The lid of a misting fan's screw-on tank also carries the battery and the wick. Heights count from the neck's shoulder. The neck's two housings close on the lid from front and back. Their lip, 34.2 mm in bore, spans −1.7 to 1.6 mm, with 3.2 mm notches left and right; its top rises by 0.6° to the front and the back. The tank brings an inside thread (34 mm crests, 2 mm pitch), a 45° seat for a 34 × 1.5 mm O-ring, 5.4 to 4.4 mm down, up to 0.8 Nm, and a floor at −66. An 18.6 mm cell, 69 mm long, stands 5.5 mm behind the axis from −62, on a 3 mm foam pad, with a lead beside it. The wick tube's 9.7 mm plug, grooved at −25.6, enters from below, 10.85 mm ahead of the axis, between −27.3 and −14.3. A 1.5 mm key on the tube's front, which reaches up to −22, turns the wick's bevel to the mist disc. Above, an 11.5 mm bell slides over a 9 × 1.5 mm O-ring around the 6.5 mm wick. Air must replace 45 ml/h through a 6 mm membrane; no water may reach the cell. 200,000 a year.

One ABS moulding does it all, because any joint between lid and cell tube could leak.

An outer groove sits on the neck's lip, and two keys, 3 mm wide, take the torque: 0.8 Nm over 35 mm is 23 N each. Below it a flange and a 34.2 mm root hold the O-ring, then come three turns of thread.

The cell tube is oval, 24.6 by 22.3 mm with a 1 mm wall, which leaves room for the lead. It is closed at −65, 1 mm above the tank's floor, and squeezes the foam to 2 mm.

The wick tube's socket is slit in front, so that it can spring and take the tube's key. It grips by 0.08 mm, and a 0.2 mm bead holds the plug's groove. Upward the wick's pipe ends in a 9.2 mm spigot, which squeezes the small O-ring by 23%.

A 1.8 mm air way rises from the membrane's seat and leaves above the tank seal, never toward the cell.

The thread needs two slides. Their parting crosses the O-ring groove, so flash there must stay fine.

CAD program (FreeCAD, mm):

```python
"""Collar. The tank's lid: O-ring groove, thread, dry tube for the cell, socket for the wick tube and the wick's pipe."""

import math
import FreeCAD as App
import Part
from FreeCAD import Vector

WALL, DRAFT, LONG_DRAFT = 1.6, 1, 0.6
NECK_R = 20
LIP_R = 18.1
LIP_BORE_R = 17.1
COLLAR_TOP, COLLAR_H, COLLAR_R, COLLAR_BORE_R, COLLAR_FLOOR = 3.2, -14, 16.8, 15.7, 1.4
GROOVE_H, KEY_W = -1.8, 3  # the groove for the housings' lip, and its keys
FLANGE_H = -4
FLANGE_R = 18.4
ORING_GROOVE = 1.7
ORING_ROOT_R = 17.1
PITCH, TURNS, THREAD_DEPTH, THREAD_TIP, THREAD_H, THREAD_START = 2, 3, 0.8, 0.55, -13.4, 230
THREAD_RAMP = 40
TUBE_Y, TUBE_W, TUBE_DEPTH, TUBE_WALL, TUBE_END, TUBE_FLOOR = 5.5, 24.6, 22.3, 1, -65, -64
CELL_ROOM = 19.3
VENT_D = 1.8
VENT_AT = (10, -8.6)
WICK_Y = -10.85
WICK_BORE = 7.2
SOCKET_D, SOCKET_H, SOCKET_SLOT, PLUG_D, PLUG_GRIP = 11.8, -27.3, 2.2, 9.7, 0.08
BEAD, BEAD_H, BEAD_ARC = 0.2, -25.6, 180  # bead on the slit socket's jaws that drops into a groove of the wick tube
CHIMNEY_D = 11.6
CHIMNEY_H = 4.2
SPIGOT_D = 9.2
SPIGOT_H = 6.2
BELL_BORE = 11.5

Z_AXIS = Vector(0, 0, 1)


def slope(degrees):
    return math.tan(math.radians(degrees))


def pin(at, d, length, draft, along=(0, 0, 1)):
    """A round boss or hole that starts at d and widens by its draft."""
    return Part.makeCone(d / 2, d / 2 + length * slope(draft), length, Vector(*at), Vector(*along))


def block(at, width, depth, length, draft, along=(0, 0, 1)):
    """A rectangular boss or hole, centred on its start, that narrows by its draft."""
    x, y, less = width / 2, depth / 2, length * slope(draft)
    wedge = Part.makeWedge(-x, 0, -y, less - y, less - x, x, length, y, y - less, x - less)
    wedge.Placement = App.Placement(Vector(*at), App.Rotation(Vector(0, 1, 0), Vector(*along)))
    return wedge


def turned(points, arc=360):
    """A section of (radius, z) points revolved about z, centred on +x."""
    section = Part.makePolygon([Vector(r, 0, z) for r, z in points + points[:1]])
    ring = Part.Face(section).revolve(Vector(), Z_AXIS, arc)
    return ring.rotated(Vector(), Z_AXIS, -arc / 2 if arc < 360 else 90)


def thread(root_r, tip_r, start_h):
    """The turns of a bottle thread"""
    ramp = THREAD_DEPTH / slope(THREAD_RAMP)
    sunk, crest, half = root_r - 0.1, tip_r - 0.1, THREAD_TIP / 2
    a, b = Vector(crest, 0, -half), Vector(sunk, 0, -half - 0.15)
    c, d = Vector(sunk, 0, half + ramp), Vector(crest, 0, half)
    ridge = Part.Wire([
        Part.LineSegment(a, b).toShape(),
        Part.LineSegment(b, c).toShape(),
        Part.LineSegment(c, d).toShape(),
        Part.Arc(d, Vector(tip_r, 0, 0), a).toShape(),
    ])
    middle = Part.Face(ridge).CenterOfMass
    helix = Part.makeHelix(PITCH, PITCH, middle.x)
    helix.translate(Vector(0, 0, middle.z))
    turn = Part.Wire(helix).makePipeShell([ridge], True, True)
    turn.rotate(Vector(), Z_AXIS, THREAD_START)
    return [turn.translated(Vector(0, 0, start_h + k * PITCH)) for k in range(TURNS)]


def cell_tube(wall, end):
    """The oval tube, wide enough for the cell's lead beside it, less a wall."""
    top = COLLAR_H + COLLAR_FLOOR * (1 if wall else 0.5)
    ovals = []
    for h in (end, top):
        less = wall + (COLLAR_H - h) * slope(LONG_DRAFT)
        oval = Part.Ellipse(Vector(0, TUBE_Y, h), TUBE_W / 2 - less, TUBE_DEPTH / 2 - less)
        ovals.append(Part.Wire(oval.toShape()))
    return Part.makeLoft(ovals, True)


def bead(r, arc, half):
    """A ramped ring that stands in from radius r, centred on the front"""
    section = [(r + 0.1, BEAD_H - half - 0.5), (r + 0.1, BEAD_H + half + 0.5), (r - BEAD, BEAD_H + half), (r - BEAD, BEAD_H - half)]
    return turned(section, arc).rotated(Vector(), Z_AXIS, -90)


def lip_groove():
    """The groove for the housings' lip. Its roof has the lip's draft and rests on it all round"""
    roof = WALL + NECK_R * slope(LONG_DRAFT)
    section = [(-NECK_R, GROOVE_H), (NECK_R, GROOVE_H), (NECK_R, roof), (0, WALL), (-NECK_R, roof), (-NECK_R, GROOVE_H)]
    groove = Part.Face(Part.makePolygon([Vector(-NECK_R, y, z) for y, z in section])).extrude(Vector(2 * NECK_R, 0, 0))
    key_l = 2 * LIP_R - 0.4
    return (
        groove
        .cut(Part.makeCylinder(LIP_BORE_R - 0.15, NECK_R, Vector(0, 0, -NECK_R / 2)))
        .cut(Part.makeBox(key_l, KEY_W, NECK_R, Vector(-key_l / 2, -KEY_W / 2, -NECK_R / 2)))
    )


def wick_pipe_bore():
    """The wick's way through the collar, with a funnel at its foot"""
    mouth = (PLUG_D - PLUG_GRIP) / 2 - (COLLAR_H - SOCKET_H) * slope(LONG_DRAFT)
    funnel = (WICK_BORE / 2 + (SPIGOT_H - COLLAR_H - 2) * slope(DRAFT), COLLAR_H + 2)
    return turned(
        [(0, SOCKET_H), ((PLUG_D - PLUG_GRIP) / 2, SOCKET_H), (mouth, COLLAR_H), funnel, (WICK_BORE / 2, SPIGOT_H), (0, SPIGOT_H)]
    ).translated(Vector(0, WICK_Y, 0))


def vent_way():
    """Up from the membrane, then forward to the open gap above the O-ring"""
    riser = pin((*VENT_AT, COLLAR_H), VENT_D, GROOVE_H + 1 - COLLAR_H, -LONG_DRAFT)
    outlet = pin((*VENT_AT, GROOVE_H), VENT_D - 0.6, NECK_R / 2, DRAFT, along=(0, -1, 0))
    return riser, outlet


def chimney(x, y, d, foot, top):
    """A chimney with a round back that runs forward into the collar's wall"""
    r, r_top = d / 2, d / 2 - (top - foot) * slope(LONG_DRAFT)
    back = Part.makeCone(r, r_top, top - foot, Vector(x, y, foot), Z_AXIS, 180)
    section = [(x - r, foot), (x + r, foot), (x + r_top, top), (x - r_top, top), (x - r, foot)]
    front = Part.Face(Part.makePolygon([Vector(u, y, z) for u, z in section])).extrude(Vector(0, -NECK_R / 2, 0))
    return back.fuse(front).removeSplitter()


floor, low, crest = COLLAR_H + COLLAR_FLOOR, FLANGE_H - ORING_GROOVE, COLLAR_R + THREAD_DEPTH

room = pin((0, 0, floor), 2 * COLLAR_BORE_R, COLLAR_TOP - floor, DRAFT)
for (x, y), d, top in ((0, WICK_Y), CHIMNEY_D, COLLAR_TOP), (VENT_AT, VENT_D + 2.2, GROOVE_H + 2):  # chimneys for wick and air
    room = room.cut(chimney(x, y, d, floor, top))

ribs = [  # ribs that centre the cell
    block((x, TUBE_Y, TUBE_FLOOR), 4, 1.6, (floor - TUBE_FLOOR) / 2, LONG_DRAFT)
    for x in (-(CELL_ROOM + 4) / 2, (CELL_ROOM + 4) / 2)
]
bore = cell_tube(TUBE_WALL, TUBE_FLOOR).cut(ribs)

socket_depth = COLLAR_H - SOCKET_H
socket = pin((0, WICK_Y, COLLAR_H), SOCKET_D, socket_depth, -LONG_DRAFT, along=(0, 0, -1)).fuse(
    block((0, WICK_Y + SOCKET_D * 0.35, COLLAR_H), SOCKET_D * 0.7, SOCKET_D * 0.7, socket_depth, LONG_DRAFT, along=(0, 0, -1))
).removeSplitter()

pilot, spigot = BELL_BORE / 2 - 0.2, SPIGOT_D / 2
pipe = turned([(0, COLLAR_TOP), (pilot + 0.03, COLLAR_TOP), (pilot, CHIMNEY_H), (spigot + 0.02, CHIMNEY_H), (spigot - 0.02, SPIGOT_H), (0, SPIGOT_H)])
rim = [e for e in pipe.Edges if e.BoundBox.ZMin > SPIGOT_H - 0.01]
pipe = pipe.makeFillet(0.3, rim).translated(Vector(0, WICK_Y, 0))

# the slot through the socket's front widens towards its foot
spread = 2 * socket_depth * slope(LONG_DRAFT)
slot = block((0, WICK_Y - SOCKET_D / 2 + 0.5, SOCKET_H), SOCKET_SLOT + spread, 3 + spread, socket_depth, LONG_DRAFT)

riser, outlet = vent_way()
collar = (
    turned([(0, COLLAR_H), (COLLAR_R, COLLAR_H), (COLLAR_R, low - 1.3), (crest, low - 0.7), (crest, low), (ORING_ROOT_R, low), (ORING_ROOT_R, FLANGE_H), (FLANGE_R, FLANGE_H),
            (FLANGE_R, GROOVE_H), (LIP_R, GROOVE_H), (LIP_R, COLLAR_TOP), (0, COLLAR_TOP)])
    .cut(lip_groove())
    .fuse(cell_tube(0, TUBE_END))
    .fuse(socket)
    .cut(room)
    .cut(bore)
    .fuse(pipe)
    .cut(wick_pipe_bore())
    .cut(riser)
    .cut(outlet)
    .fuse(bead((PLUG_D - PLUG_GRIP) / 2, BEAD_ARC, 0.1).translated(Vector(0, WICK_Y, 0)))
    .cut(slot)
    .removeSplitter()
    .fuse(thread(COLLAR_R, crest, THREAD_H))
)

result = collar
Part.show(result)
```
